A robot's removable face, shaped to a supplied sculpture. Coordinates: x from the midline, y negative forward, z from the table. 60 a year.

- Moving studs: (±18, -88, 626), (±45, -76, 627), (±35, -72.5, 536), (0, -90, 545), (0, -87.5, 525). Fixed studs: (±32, -80, 654), (±40, -79, 572), (0, -88, 603). All have a neck 4.4 × 1.8 and a head 6 × 1.6.
- Jaw studs: (0, -85, 505.5), (±11, -79, 505.5), neck 4.4 × 2.6, head 7 × 1.6. The jaw opens 15°.
- Eight rim buttons with 4 mm necks, near y = 2, at z = 568, 610, 652 and 688.
- Lids sweep spheres of radius 14.7 about (±33, -75, 603). A fixed ring, 15.8 × 11 half-axes inside and 2.5 wide, surrounds each eye.
- The neck, radius 47 about y = 10, slides inside the throat. Its rim rises from z = 489 in front to 514 at the sides.
- A stud pulls with up to 33 N.
- It comes off without cutting.

Small servos must stretch this face, so it is platinum silicone of Shore 00-30, poured between a sculpted cavity and a core. The core follows cheeks, lips and chin, which keeps the skin near 3 mm where it moves, but for the lips, which are up to 5 mm thick.

Such soft rubber would let the studs tear out. Each stud gets a thick pad with an undercut socket, laid up first in Shore A 40, as are the rims; only the two pads at the corners of the mouth are harder. The studs button in and pull out again. The jaw's sockets have 0.5 mm of play, because three studs on one rigid piece must all find their places.

At the corners of the mouth Shore A 40 would be too weak. Those two studs pull straight back with the full 33 N; the other moving studs pull with 15 N at most. The head bears on a ledge 0.7 mm wide, in a lip 1.6 mm thick. Over π × 6 × 1.6 = 30 mm² the pull shears the lip at 1.1 MPa, nearly twice that rubber's shear modulus of about 0.57 MPa, so the ledge would fold and the stud come out at roughly 17 N. These two pads are therefore laid up in platinum silicone of Shore A 70. With a shear modulus of about 1.8 MPa the same lip holds about 1.8 × 30 = 54 N. Shore A 60, at about 1.2 MPa, would hold 36 N, which leaves too little to spare in so rough a sum.

The harder sockets also grip more firmly when the face comes off: fingers reach behind each pad and tilt it off its stud. A pull test must confirm the hold, and that the lip then comes off without tearing.

The mouth is a 1.2 mm slit. It ends in 3 mm round reliefs, so that a pull at the corners doesn't start a tear. Room of radius 15.3 clears the lids, and a groove round each eye takes the fixed ring, which holds the edge off them.

The throat laps over the neck by 10 mm in front and 23 mm at the sides, unfastened, and thins to 0.6 mm at its edge. It can slide there as the jaw opens.

The part in build123d (millimetres):

```python
"""Face skin."""

import functools
import math
from bisect import bisect
from build123d import *

def sin(angle):
    return math.sin(math.radians(angle))


def cos(angle):
    return math.cos(math.radians(angle))


def round_about(radius, angle, y=0):
    """x and y at an angle from the front, toward the bust's left."""
    return radius * sin(angle), y - radius * cos(angle)


NECK_Y = 10  # the yaw axis
EYE_X, EYE_Y, EYE_Z = 33, -75, 603
MOUTH_Z, MOUTH_HALF = 535, 25
SKIN = 3  # poured platinum silicone, Shore 00-30; its sockets, rims and mouth corners are laid up first in Shore A 40, but the sockets of the "corner" studs in A 70
HEAD_ROWS = [  # z, half width, front y, back y, fullness of the face
    (492, 14, -70, 40, 2.0), (495, 27, -82, 52, 2.0), (500, 38, -89, 60, 1.9), (507, 47, -92, 64, 1.9), (516, 54, -93, 67, 2.0), (525, 60, -93, 70, 2.1),
    (535, 64, -94, 74, 2.25), (550, 69, -94, 82, 2.5), (570, 73, -92, 93, 2.8), (590, 75, -91, 101, 2.9), (605, 75, -91, 105, 2.9), (625, 75, -94, 107, 2.8),
    (650, 74, -93, 105, 2.6), (675, 68, -82, 96, 2.4), (695, 55, -63, 80, 2.2), (710, 36, -37, 56, 2.1), (718, 13, -8, 28, 2.0)]
NOSE_ROWS = [(548, 0, 8), (553, 1, 7), (556, 5, 6), (560, 14, 7), (566, 19.5, 8), (572, 17.5, 8), (582, 12, 7), (593, 7, 7), (603, 4.5, 7), (614, 2, 10), (626, 0, 12)]  # z, height, half width
FACE_MOUNDS = [  # x, z, height, half width, half height; each on both sides
    (12.5, 562, 6.5, 5, 5.5),  # nostril wing
    (39, 570, 4, 19, 20),  # cheek
    (20, 603, -5, 9, 10),  # hollow beside the nose
    (36, 613, -1.2, 15, 5),  # hollow over the lid
    (32, 624, 1, 20, 8),  # brow ridge
    (27, 536, -2, 5, 6),  # dimple at the corner of the mouth
    (0, 520, -1, 16, 4),  # hollow under the lip
    (0, 505, 2, 17, 10),  # chin
    (0, 546, -0.6, 3, 6)]  # philtrum
LIP_ROWS = [(-15, 0), (-11, 2), (-7, 6.5), (-4, 7), (0, 3.5), (3, 7), (6, 8), (9, 5), (14, 2), (21, 0)]  # above the mouth line, height
SMILE, MOUTH_SLIT, MOUTH_RELIEF, LIP_HOLLOW = 1.5, 1.2, 3, 0.75  # the slit ends in a round relief, so that it doesn't tear on
LID_MOUND_R, LID_ROOM_R = 16.6, 15.3
EYE_OPENING = [(-12.5, 0), (0, 9.6), (13.5, 1.5), (1, -7.3)]  # out to the lids' creases, from the eye's centre: inner corner, top, outer corner, bottom
ORBIT, ORBIT_W, ORBIT_STAY, BRIDGE_ANCHOR = (15.8, 11), 2.5, 6, (0, -88, EYE_Z)  # a ring of the face shell round each eye: half width and half height inside
ORBIT_FRONT = [(5, BRIDGE_ANCHOR[1]), (14, -85.4), (19, -85.4), (24, -87), (33, -87), (39, -85), (47, -81), (52, -77), (55, -68.5), (58, -63.5)]  # x, y
ORBIT_BACK = [(57, -61), (49, -72), (44, -80), (39, -82.8), (33, -83.7), (24, -82.5)]  # it leaves a land behind the room for the lids
NECK_ROWS = [(412, 53, -39), (422, 51.5, -38.5), (436, 49, -37.5), (455, 47.5, -37.5), (475, 47, -37), (515, 47, -37), (523, 51, -41), (548, 54, -44)]  # z, radius, front y
NECK_R, NECK_WAIST = NECK_ROWS[4][1], NECK_ROWS[4][0]
THROAT_TOP, THROAT_LAP, FEATHER = (513, 14), 22, 0.6  # the face skin's throat lies loose over the neck's rim and thins out to its edge
EYE_WINDOW = [(55, 584), (55, 640)]
WALL = 3
GLUE_GAP = 0.1
SNAP_STUD, SNAP_PLAY = ((4.4, 1.8), (6, 1.6)), 0.1  # headed studs, which button into sockets in the skin: diameter and length of neck and head
CHIN_STUD, CHIN_PLAY, CHIN_SOCKET_D = ((4.4, 2.6), (7, 1.6)), 0.5, 12  # three on one jaw: their play takes up the moulding's error in pitch
SOCKET_D = 10
ANCHORS = {"inner brow": (18, -88, 626), "outer brow": (45, -76, 627), "corner": (35, -72.5, 536), "upper lip": (0, -90, 545), "lower lip": (0, -87.5, 525)}
FIXED_ANCHORS, CHIN_ANCHORS = [(32, -80, 654), (40, -79, 572)], [(0, -85, 505.5), (11, -79, 505.5), (-11, -79, 505.5)]
RIM_BUTTONS, RIM_BUTTON_Y, RIM_BUTTON = (568, 610, 652, 688), 2, (4, 7, 1.2)  # on the face shell, through the skin's rim under the wig: neck, head, its height
SIDES = (1, -1)  # the bust's left, then its right
FAR = 600
UP = (0, 0, 1)
FRONT = (0, -1, 0)


def steps(first, last, count):
    return [first + (last - first) * k / (count - 1) for k in range(count)]


def flip(point, side):
    return (side * point[0], *point[1:])


def both_sides(half):
    """A closed outline from its left half."""
    return [*half, *(flip(p, -1) for p in reversed(half) if p[0])]


def facing(at, way, x_dir=None):
    """The place whose z points along way."""
    return Plane(origin=at, z_dir=way, x_dir=x_dir).location


def row_at(rows, x):
    """A table's values at x, on a smooth curve that never overshoots them."""
    x = min(max(x, rows[0][0]), rows[-1][0])
    k = min(bisect([r[0] for r in rows], x), len(rows) - 1) - 1
    h = rows[k + 1][0] - rows[k][0]
    t, values = (x - rows[k][0]) / h, []
    for i in range(1, len(rows[0])):
        rates = [(rows[j + 1][i] - rows[j][i]) / (rows[j + 1][0] - rows[j][0]) for j in (max(k - 1, 0), k, min(k + 1, len(rows) - 2))]
        p, q = (2 * a * b / (a + b) if a * b > 0 else 0 for a, b in zip(rates, rates[1:]))
        values.append((1 + 2 * t) * (1 - t) ** 2 * rows[k][i] + t * (1 - t) ** 2 * h * p + t * t * (3 - 2 * t) * rows[k + 1][i] + t * t * (t - 1) * h * q)
    return values


def grown(rows, z, grow):
    """Half width, front, back and fullness at z of a body that is grown square to its surface."""
    here, low, high = (row_at(rows, z + dz) for dz in (0, -1, 1))
    span = max(min(z + 1, rows[-1][0]) - max(z - 1, rows[0][0]), 1)
    return [here[i] + way * grow * min(math.hypot(1, (high[i] - low[i]) / span), 3) for i, way in enumerate((1, -1, 1))] + [here[3]]


def reach(a, b, n, angle):
    """The radius of an oval of fullness n (2: an ellipse) at an angle from its b axis."""
    return (abs(sin(angle) / a) ** n + abs(cos(angle) / b) ** n) ** (-1 / n)


def curve(points, closed=False):
    return Edge.make_spline([Vector(p) for p in points], periodic=closed, parameters=list(range(len(points) + closed)))


def peg(at, way, d, start, end):
    """A cylinder along way, from start to end as measured from at."""
    way = Vector(way).normalized()
    return Solid.make_cylinder(d / 2, end - start, Plane(Vector(at) + way * start, z_dir=way))


def block(xs, ys, zs):
    return Solid.make_box(*(abs(b - a) for a, b in (xs, ys, zs)), Plane((min(xs), min(ys), min(zs))))


def prism(plane, outline, start, end, radius=0.0):
    """An outline with round corners, extruded square to its plane."""
    with BuildPart() as slab:
        with BuildSketch(plane.offset(start)) as sketch:
            with BuildLine():
                Polyline(*outline, close=True)
            make_face()
            if radius:
                fillet(sketch.vertices(), radius)
        extrude(amount=end - start, dir=plane.z_dir)
    return slab.part


def turned(profile, start=0, end=360):
    """A profile (r, z) revolved about z, between two angles from the front."""
    with BuildPart() as ring:
        with BuildSketch(Plane((0, 0, 0), x_dir=(sin(start), -cos(start), 0), z_dir=(-cos(start), -sin(start), 0))):
            with BuildLine():
                Polyline(*profile, close=True)
            make_face()
        revolve(axis=Axis.Z, revolution_arc=end - start)
    return ring.part


def cut(*shapes):
    add(list(shapes), mode=Mode.SUBTRACT)


FRONT_VIEW = Plane.XZ  # x, z; its depth runs to the front


def snap_stud(anchor, play=0.0, size=SNAP_STUD):
    """A headed stud that points forward; with play, its socket."""
    (neck_d, low), (head_d, high) = size
    neck, head, top = neck_d / 2 + play, head_d / 2 + play, low + high + play
    return facing(anchor, FRONT) * turned([(0, -0.5), (neck, -0.5), (neck, low - play), (head, low - play), (head, low + 0.6), (head - 1, top), (0, top)])


def bell(x, half):
    return math.exp(-((x / half) ** 2))


def mouth_line(x):
    return MOUTH_Z + SMILE * min((x / MOUTH_HALF) ** 2, 1.5)


def sculpt(x, y, z, inside=False):
    """The y of the skin over a point of the plain head: nose, lips, cheeks and lids."""
    height, half = row_at(NOSE_ROWS, z)
    full = math.exp(-abs(x / (0.8 * MOUTH_HALF)) ** 3)
    lip = full * row_at(LIP_ROWS, (z - mouth_line(x)) / (0.45 + 0.55 * full))[0]
    y -= sum(h * bell(x - s * at_x, w) * bell(z - at_z, t) for at_x, at_z, h, w, t in (FACE_MOUNDS[1:] if inside else FACE_MOUNDS) for s in SIDES)
    if inside:  # the core follows cheeks, chin and lips, so that the skin stays thin where it moves
        return y - 0.55 * height * bell(x, 0.8 * half) - LIP_HOLLOW * lip
    y -= height * bell(x, 1.25 * half) + lip
    off_eye = math.hypot(0.85 * (abs(x) - EYE_X), z - EYE_Z)
    lid = EYE_Y - LID_MOUND_R + off_eye**2 / (2 * LID_MOUND_R) + off_eye**4 / (7 * LID_MOUND_R**3)
    blend = max(3 - abs(y - lid), 0)
    return min(y, lid) - blend**2 / 12


def face_section(z, depth, back, count, features):
    a, front, _, n = grown(HEAD_ROWS, z, -depth)
    points = []
    for u in steps(-1, 1, count):
        t = 90 * u * (0.45 + 0.55 * u * u) if features else 90 * u
        x, y = a * reach(1, 1, n, t) * sin(t), NECK_Y - (NECK_Y - front) * reach(1, 1, n, t) * cos(t)
        points.append((x, back if abs(u) == 1 else sculpt(x, y, z, depth > 0) if features else y, z))
    return Wire([curve(points), Edge.make_line(points[-1], points[0])])


def head_levels(depth, pitch):
    """Heights of sections, about a pitch apart along the head's profile."""
    z, top, levels = HEAD_ROWS[0][0] + depth, HEAD_ROWS[-1][0] - depth, []
    while z < top:
        levels.append(z)
        z += pitch(z) / math.hypot(1, row_at(HEAD_ROWS, z + 1)[1] - row_at(HEAD_ROWS, z)[1])
    return [levels[0] + (v - levels[0]) * (top - levels[0]) / (levels[-1] - levels[0]) for v in levels]


@functools.cache
def face_form():
    """The face as sculpted: the master of the mould."""
    return Solid.make_loft([face_section(z, 0, NECK_Y, 61, True) for z in head_levels(0, lambda z: row_at([(490, 4), (525, 2), (565, 2.2), (615, 3), (660, 10)], z)[0])])


@functools.cache
def face_core():
    """The room inside the skin."""
    return Solid.make_loft([face_section(z, SKIN, NECK_Y + 1, 41, True) for z in head_levels(SKIN, lambda z: row_at([(490, 4.5), (525, 2.8), (550, 3), (570, 5), (615, 5), (660, 10)], z)[0])])


def eye_line(side, names, lift=0.0):
    return [(side * (EYE_X + EYE_OPENING[k][0]), EYE_Z + EYE_OPENING[k][1] + lift) for k in names]


def face_openings():
    """Eyes and mouth."""
    with BuildPart() as openings:
        with BuildSketch(Plane.XZ.offset(-EYE_Y - 8)):
            for side in SIDES:
                with BuildLine():
                    ThreePointArc(*eye_line(side, (0, 1, 2)))
                    ThreePointArc(*eye_line(side, (2, 3, 0)))
                make_face()
            right, middle, left = ((x, mouth_line(x)) for x in (MOUTH_RELIEF / 2 - MOUTH_HALF, 0, MOUTH_HALF - MOUTH_RELIEF / 2))
            SlotArc(Edge.make_three_point_arc(right, middle, left), MOUTH_SLIT)
            with Locations(right, left):
                Circle(MOUTH_RELIEF / 2)
        extrude(amount=50, dir=FRONT)
    return openings.part


def lid_rooms():
    return [Pos(side * EYE_X, EYE_Y, EYE_Z) * Rot(0, 0, 90) * Solid.make_sphere(LID_ROOM_R) for side in SIDES]


def orbits(play, back):
    """Two rings round the eyes, on stays from the temples and the cheeks. They lie in a groove of the skin, and hold its rims off the lids when the brows move."""
    a, b = ORBIT
    with BuildPart() as rings:
        with BuildSketch(FRONT_VIEW):
            with Locations((0, EYE_Z)):
                Rectangle(FAR, ORBIT_STAY + 2 * play)
            with Locations((EYE_X, EYE_Z), (-EYE_X, EYE_Z)):
                Rectangle(ORBIT_STAY + 2 * play, EYE_Z - EYE_WINDOW[0][1] + WALL + play, align=(Align.CENTER, Align.MAX))
                Ellipse(a + ORBIT_W + play, b + ORBIT_W + play)
                Ellipse(a - play, b - play, mode=Mode.SUBTRACT)
        extrude(amount=120)
        add(prism(Plane.XY, both_sides([(x, y - play) for x, y in ORBIT_FRONT] + back), 0, 2 * FAR), mode=Mode.INTERSECT)
    return rings.part


def neck_way():
    return peg((0, NECK_Y, 0), UP, 2 * (NECK_R + GLUE_GAP), NECK_WAIST, THROAT_TOP[0] + 10)


@functools.cache
def mask_form():
    """The face with its throat."""
    r, (z, slope) = NECK_R + GLUE_GAP + FEATHER, THROAT_TOP
    rings = [(neck_plane(z + dz, slope), r + dr) for dz, dr in ((-THROAT_LAP, 0), (2, 4.5))]
    throat = Solid.make_loft([Wire([Edge.make_ellipse(size / cos(slope), size, plane)]) for plane, size in rings])
    return face_form() + (throat & block((-FAR, FAR), (-FAR, NECK_Y), (0, FAR)))


def moving_anchors():
    return [flip(p, side) for p in ANCHORS.values() for side in (SIDES if p[0] else (1,))]


def scalp_spot(angle, z):
    """A point of the plain head, and the way out there."""
    def at(t, level):
        a, front, back, n = row_at(HEAD_ROWS, level)
        return Vector(*round_about(reach(a, NECK_Y - front, n, t) if cos(t) > 0 else reach(a, back - NECK_Y, 2, t), t, NECK_Y), level)
    return at(angle, z), (at(angle + 1, z) - at(angle - 1, z)).cross(at(angle, z + 1) - at(angle, z - 1)).normalized()


def button_spots():
    return [scalp_spot(side * math.degrees(math.atan2(row_at(HEAD_ROWS, z)[0], NECK_Y - RIM_BUTTON_Y)), z) for z in RIM_BUTTONS for side in SIDES]


def button_holes():
    return [peg(*s, RIM_BUTTON[0] + 2 * SNAP_PLAY, -SKIN - 1, 1) for s in button_spots()]


def skin_room():
    """The core of the mould: the room inside the skin, with a socket for each stud."""
    anchors = [*moving_anchors(), *fixed_anchors(), BRIDGE_ANCHOR]
    with BuildPart() as room:
        add(face_core())
        cut(*(peg(p, FRONT, SOCKET_D, SNAP_PLAY, 14) for p in anchors), *(peg(p, FRONT, CHIN_SOCKET_D, CHIN_PLAY, 14) for p in CHIN_ANCHORS))
        add(lid_rooms() + [snap_stud(p, SNAP_PLAY) for p in anchors] + [snap_stud(p, CHIN_PLAY, CHIN_STUD) for p in CHIN_ANCHORS])
        add(orbits(SNAP_PLAY, ORBIT_BACK[:1]))
    return room.part


def neck_plane(z, slope):
    """Across the neck, rising toward the nape."""
    return Plane((0, NECK_Y, z), x_dir=(0, cos(slope), sin(slope)), z_dir=(0, -sin(slope), cos(slope)))


def fixed_anchors():
    return [flip(p, side) for p in FIXED_ANCHORS for side in SIDES]


with BuildPart() as skin:
    add(mask_form())
    cut(skin_room())
    cut(neck_way(), face_openings(), *button_holes())

result = skin.part
```
